On a welded trolley, M10 bolts pass straight through square steel tubes of 25.4 mm with 2 mm walls. Tightened on the bare tube, they would dent it and work loose. Provide something that keeps the tube from being crushed.

- Seven places on each trolley, 420 pieces a year.
- The hole through the tube may be drilled to suit.
- Bolt: M10, head and nut 16 mm across flats, tightened to 30 N m, which is about 15 kN.
- Other parts lie flat against both faces of the tube, so nothing may stand proud.
- It must stay in place when the bolt is out.
- The tubes are mild steel and are powder-coated after welding. They get wet.

The clamp force has to go from face to face without touching the tube's walls. A sleeve right through the tube does that, sawn to the tube's own 25.4 mm, welded in at both ends and ground flush, so that neighbours lie flat.

I choose 15.9 mm tube with a 2.4 mm wall. Its 11.1 mm bore passes the M10 bolt, and its outside matches the 16 mm head and nut, so they press on the sleeve's end and not on the thin wall beside it. The section is 102 mm², and 15 kN gives 148 MPa, below the 235 MPa yield of S235. A 1.5 mm wall would have 68 mm² and see 221 MPa, with almost nothing in hand.

S235 welds to the tube without trouble and is coated with it. The only operation is a saw cut, which suits several hundred a year.

The model, in FreeCAD:

```python
"""Stand sleeve."""

import FreeCAD as App
import Part
from FreeCAD import Vector

TUBE = 25.4
ROD = 15.875
SLEEVE_WALL = 2.4


def round_tube(d, length, wall=0):
    tube = Part.makeCylinder(d / 2, length)
    if wall:
        tube = tube.cut(Part.makeCylinder(d / 2 - wall, length))
    return tube


length = TUBE

result = round_tube(ROD, length, SLEEVE_WALL)
Part.show(result)
```
